We need the bottom and both end walls of a duct under a mobile fume extractor, which catches 1200 m³/h of filtered air from the blowers and lets it out at the front. Measured from the duct's middle, the openings above it run from 300 to 40 mm ahead and from 0 to 260 mm behind, 650 mm wide; two side cheeks, with outer faces 682 mm apart, set the duct at 586 mm long along the bottom and 86 mm deep, both ends leaning out 13°, and turn 16 mm flanges inward onto this part, while a 490 × 648 mm foam pad lies on the bottom from 205 mm ahead to 285 mm behind. The outlet must total at least 0.04 m², in gaps of 6 mm at most to keep fingers out; 300 a year, for indoor use.

The duct needs a wide outlet that fingers can't enter, and a shape that fits the cheeks. One 1.21 mm DC01 sheet, laser cut and bent up 77° at each end, makes the bottom and both leaning walls. It is spot welded to the cheeks and then powder coated.

The outlet is 96 slots of 6 × 74 mm: 96 × 6 × 74 = 42,600 mm², so 1200 m³/h leaves at 0.333 / 0.0426 = 7.8 m/s. At the 9 mm pitch the front wall has room for nine rows at most, about 32,000 mm², which is too little. Six rows therefore go in that wall and six in the bottom just behind it, ending 18 mm ahead of the foam.

Each row is split into eight slots by 6 mm webs, because 3 mm bars running the full width would bend apart under a finger. The rows stop 8 mm short of the cheeks' flanges. The end walls stop 0.25 mm below the machine's underside, so they don't hold the cheeks off it.

The model, in CadQuery:

```python
"""Exhaust pan."""

from math import cos, radians, sin, tan
import cadquery as cq

SHEET = 1.21  # 18 gauge
BEND = 2 * SHEET
SEAM = 0.25  # gap between the tops of the end walls and the machine's underside
SLOT, SLOT_PITCH = 6, 9  # finger-safe air slots
PAN_L, PAN_W, PAN_H = 586, 682, 86
PAN_SLOPE = 13
PAN_WALL = PAN_H / cos(radians(PAN_SLOPE))
OUTLET_SLOT_L, OUTLET_GRID = 74, (SLOT_PITCH, 80, 6, 8)  # one field in the front wall, one in the bottom

turn = radians(90 - PAN_SLOPE)
OUTLETS = [
    cq.Plane(origin=(-PAN_L / 2 + PAN_WALL / 2, 0, 0), xDir=(1, 0, 0), normal=(0, 0, 1)),
    cq.Plane(
        origin=(-PAN_L / 2 - PAN_WALL / 2 * cos(turn), 0, PAN_WALL / 2 * sin(turn)),
        xDir=(cos(turn), 0, -sin(turn)),
        normal=(sin(turn), 0, cos(turn)),
    ),
]

flat_l = PAN_L - 2 * BEND * tan(turn / 2)
slant = (PAN_H - SEAM - BEND + SHEET * cos(turn)) / sin(turn)


def bend_point(radius, angle, leg=0):
    """A point of the bend's section, or one further out along the flat leg that follows it."""
    return (
        flat_l / 2 + radius * sin(angle) + leg * cos(angle),
        BEND - radius * cos(angle) + leg * sin(angle),
    )


# Half of the folded sheet, mirrored to the other wall
pan = (
    cq.Workplane("XZ")
    .moveTo(0, 0)
    .lineTo(flat_l / 2, 0)
    .threePointArc(bend_point(BEND, turn / 2), bend_point(BEND, turn))
    .lineTo(*bend_point(BEND, turn, slant))
    .lineTo(*bend_point(BEND - SHEET, turn, slant))
    .lineTo(*bend_point(BEND - SHEET, turn))
    .threePointArc(bend_point(BEND - SHEET, turn / 2), (flat_l / 2, SHEET))
    .lineTo(0, SHEET)
    .close()
    .extrude(PAN_W / 2, both=True)
    .mirror("YZ", union=True)
)

for outlet in OUTLETS:
    slots = cq.Workplane(outlet).rarray(*OUTLET_GRID).rect(SLOT, OUTLET_SLOT_L).extrude(SHEET)
    pan = pan.cut(slots)

result = pan
```
